At the back of the robot's base is a connector box that must keep out water to IP67. Two steel plates, 5 mm thick, close it side by side: one with the connectors, one that a fitter opens to reach the boards. He must not disturb the other.

Seen from behind, with x from the middle and y from the soles that the base stands on, the opening runs from x = −335 to 335 and y = 30 to 168, with corners of 30 mm radius above and 12 mm below. A cast bar crosses it from x = −120 to −84, behind the plates' joint. The plates reach from y = 10 to 188. Their outer ends lean in from x = ±358 at the bottom to ±348 at the top, where the corners have a radius of 32 mm. Ten M6 screws at y = 20 and 178, x = −271, −116, −88, 78 and 265, hold them on spacer sleeves, 10 mm outside and 4 mm long. The casting's face is milled; the plates are thin and bow between screws. One per robot, 400 a year.

Thin plates with few screws can't squeeze a hard gasket evenly, so this one is soft closed-cell foam. At 6 mm thick it is pressed to the spacers' 4 mm, a third of its height. Its pressure of about 0.06 MPa lifts the plates' free ends by some 0.4 mm, and 27% of squeeze remains there.

It is one frame with two windows, blanked on a steel-rule die. The windows follow the opening, and a 36 mm strip between them lies on the cast bar, so each plate has a closed seal of its own. Glued to the base, the gasket stays in place when only the board cover comes off.

The bands above and below are 20 mm wide. The 10 mm holes for the spacers lie in their middle and leave 5 mm of foam on either side.

CAD program (build123d, mm):

```python
"""Rear gasket. A frame with a window behind each plate, glued to the base."""

import math
from collections import namedtuple
from build123d import *

PX = (1, 0, 0)
PY = (0, 1, 0)
PZ = (0, 0, 1)
Holes = namedtuple("Holes", "kind d depth out points sunk jig", defaults=(None, False))
PITCH = {3: 0.5, 4: 0.7, 5: 0.8, 6: 1, 8: 1.25, 10: 1.5, 12: 1.75, 16: 2, 20: 1.5, 24: 3}  # M20 is a fine thread here
LEAD_IN = 0.5
REAM_STOCK = 0.15
PLATE_SCREWS = [(y, z) for y in (-265, -78, 88, 116, 271) for z in (20, 178)]
MULLION = (84, 120)
FOAM = 6
SPACER_D = 10


def belt(circles, z=0, inset=0):
    """An outline drawn anticlockwise round circles (x, y, radius); a negative radius is a hollow corner."""
    circles = [(Vector(x, y, z), r - inset) for x, y, r in circles]
    if len(circles) == 1:
        return Wire([Edge.make_circle(circles[0][1], Plane(circles[0][0]))])
    pairs = list(zip(circles, circles[1:] + circles[:1]))
    normals = [math.atan2((b - a).Y, (b - a).X) - math.acos((ra - rb) / (b - a).length) for (a, ra), (b, rb) in pairs]
    edges = []
    for ((a, ra), (b, rb)), now, after in zip(pairs, normals, normals[1:] + normals[:1]):
        sweep = (after - now) % math.tau - math.tau * (rb < 0)
        assert abs(sweep) < 5, f"corner at {b} turns the other way"
        start, half, end = (Vector(math.cos(t), math.sin(t)) for t in (now, now + sweep / 2, after))
        edges += [Edge.make_line(a + start * ra, b + start * rb), Edge.make_three_point_arc(b + start * rb, b + half * rb, b + end * rb)]
    return Wire(edges)


def turned(profile):
    """A solid of revolution about Z through corners (diameter, z) or (diameter, z, fillet radius)."""
    with BuildPart() as piece:
        with BuildSketch(Plane.XZ) as half:
            with BuildLine():
                Polyline([(c[0] / 2, c[1]) for c in profile], close=True)
            make_face()
            for d, z, radius in (c for c in profile if len(c) > 2):
                fillet(half.vertices().sort_by_distance((d / 2, z, 0))[0], radius)
        revolve(axis=Axis.Z)
    return piece.part


def facing(at, out, x=None):
    """The place at a point, with Z along out."""
    return Plane(at, x_dir=x or (PY if abs(out[0]) > 0.9 else PZ if out[0] else PX), z_dir=out).location


def bore(steps, above=4):
    """The room of a stepped bore below z = 0, with a lead-in at each mouth that takes a part."""
    profile, top = [(0, above), (steps[0][0] + 2 * LEAD_IN * has_lead_in(*steps[0], 0), above)], 0
    for d, depth in steps:
        profile += [(d + 2 * LEAD_IN, -top), (d, -top - LEAD_IN)] if has_lead_in(d, depth, top) else [(d, -top)]
        profile.append((d, -depth))
        top = depth
    return turned(profile + [(0, -top)])


def has_lead_in(d, depth, top):
    return d >= 40 and depth - top > 3


def drilled(holes):
    """The room of one hole below z = 0. A blind one goes on for three pitches past its thread, or 2 mm past its dowel."""
    wide, sunk = holes.sunk or (holes.d, 0)
    profile = [(0, 4), (wide, 4), (wide, -sunk), (holes.d, -sunk)] if sunk else [(0, 0.5), (wide, 0.5)]
    if holes.kind in ("tap", "ream"):
        pilot, more = (holes.d - PITCH[holes.d], 3 * PITCH[holes.d]) if holes.kind == "tap" else (holes.d - REAM_STOCK, 2)
        step = [(holes.d, -holes.depth - more)] if holes.kind == "ream" else [(holes.d, -holes.depth), (pilot, -holes.depth)]
        return turned(profile + [*step, (pilot, -holes.depth - more), (0, -holes.depth - more - (0.3 if holes.jig else 0.182) * pilot)])
    return turned(profile + [(holes.d, -holes.depth - 0.5), (0, -holes.depth - 0.5)])


def machine(cuts):
    """Takes seats and holes out of the part that is being built."""
    for cut in cuts.values():
        if isinstance(cut, Holes):
            room = drilled(cut)
            add([facing(p, cut.out) * room for p in cut.points], mode=Mode.SUBTRACT, clean=False)
        elif cut.steps:
            add(facing(cut.at, cut.out) * bore(cut.steps), mode=Mode.SUBTRACT, clean=False)


def plate(outline, thick, holes=(), cuts=None, windows=()):
    """holes (x, y, diameter) and windows are cut with the outline."""
    with BuildPart() as piece:
        with BuildSketch():
            add(Face(belt(outline)))
            for window in windows:
                add(Face(belt(window)), mode=Mode.SUBTRACT)
            for x, y, d in holes:
                with Locations((x, y)):
                    Circle(d / 2, mode=Mode.SUBTRACT)
        extrude(amount=thick, dir=PZ)
        machine(cuts or {})
    return piece.part


left, right = -MULLION[1], -MULLION[0]
windows = [(305, 138, 30), (right + 4, 164, 4), (right + 4, 34, 4), (323, 42, 12)], [(left - 4, 164, 4), (-305, 138, 30), (-323, 42, 12), (left - 4, 34, 4)]

result = plate([(316, 156, 32), (-316, 156, 32), (-354, 14, 4), (354, 14, 4)], FOAM, [(-y, z, SPACER_D) for y, z in PLATE_SCREWS], windows=windows)
```
